- The back of a small robot's hand: it fixes the gripper's servo to a disc that rolls with the wrist.
- Datum: the common axis of servo and disc, on the servo's rear tabs; x sideways, y toward the servo's tail.
- Servo: M2 nuts at x = ±13.5, y = 8, 16, 24 and 32. Raised back 3 mm proud and 20.8 mm wide, round about the axis, ending at y = 33. One plug, 10 mm wide, leaves it rearward at y = 26.
- The servo's nose ends at y = −11.5 and is 24.6 mm wide.
- Disc, behind: 42 mm across, ending at y = 13.5, with M2 threads on a 34 mm circle from 180° to 360° in 45° steps. Two 4.4 mm holes through it, at x = ±13.5, y = 8, take the heads of the servo's screws there. Screw heads stand 1 mm proud of it, within 10.2 mm of the axis.
- The disc's screws can be driven only from the servo's side, with the servo in place.
- Roll torque 1.5 N m, tilting moment up to 1.4 N m. Make 250 a year.

Two things meet inside this plate: the servo's raised back, 3 mm, and the disc's screw heads, 1 mm. A 5 mm sheet leaves 1 mm between them. ABS carries the load, since 1.5 N m on five screws at 17 mm radius is 18 N each, and a router with a 3 mm cutter cuts the outline in one go. Don't cut it by laser: ABS melts and chars, and its fumes hold hydrogen cyanide.

The lower part is an octagon, 42 mm across flats, to match the disc. The five 2.2 mm holes lie just outside the servo's nose, so a key reaches them with the servo mounted. Upward runs a 33 mm wide part to y = 35.5, with eight more 2.2 mm holes for the servo.

The window follows the raised back with 0.4 mm of play a side and stays open at the top, so the lead can be plugged in and out. Its two arms are 5.7 mm wide. Below the window 10 mm of plate ties them together.

CAD program (CadQuery, mm):

```python
"""Hand plate. z = 0 is its face on the disc; the servo's rear tabs lie on z = 5."""

import math
import cadquery as cq

PLATE = 5
CORNER = 1
CLEAR = {2: 2.2}
SMALL = {"side": 13.5, "rows": (8, 16, 24, 32), "boss": (20.8, 33)}
BOSS_PLAY = 0.4
PLATE_TOP_W = 33
PLATE_TOP = 35.5
ROLL_AF = 42
ROLL_BOLT_R = 17


def ring(radius, count, start=0, step=None):
    angles = [math.radians(start + k * (step or 360 / count)) for k in range(count)]
    return [(radius * math.cos(a), radius * math.sin(a)) for a in angles]


def pair(x, y):
    return [(-x, y), (x, y)]


def small_tab_holes(rows):
    return [p for y in rows for p in pair(SMALL["side"], y)]


ROLL_SCREWS = ring(ROLL_BOLT_R, 5, 180, 45)


def boss_outline(width, end):
    """The raised face of a servo: round about the shaft, square at the tail."""
    return (
        cq.Workplane("XY")
        .moveTo(-width / 2, end)
        .lineTo(-width / 2, 0)
        .threePointArc((0, -width / 2), (width / 2, 0))
        .lineTo(width / 2, end)
        .close()
    )


def small_window():
    """Open at the top, between two arms, for the servo's raised back and its plug."""
    return boss_outline(SMALL["boss"][0] + 2 * BOSS_PLAY, PLATE_TOP + PLATE)


plate = (
    cq.Workplane("XY")
    .polygon(8, ROLL_AF / math.cos(math.pi / 8))
    .extrude(PLATE)
    .rotate((0, 0, 0), (0, 0, 1), 22.5)
    .union(cq.Workplane("XY").box(PLATE_TOP_W, PLATE_TOP, PLATE, centered=(True, False, False)))
    .edges("|Z")
    .fillet(2 * CORNER)
    .cut(small_window().extrude(PLATE))
    .faces(">Z")
    .workplane(origin=(0, 0, PLATE))
    .pushPoints(small_tab_holes(SMALL["rows"]) + ROLL_SCREWS)
    .hole(CLEAR[2])
)

result = plate
```
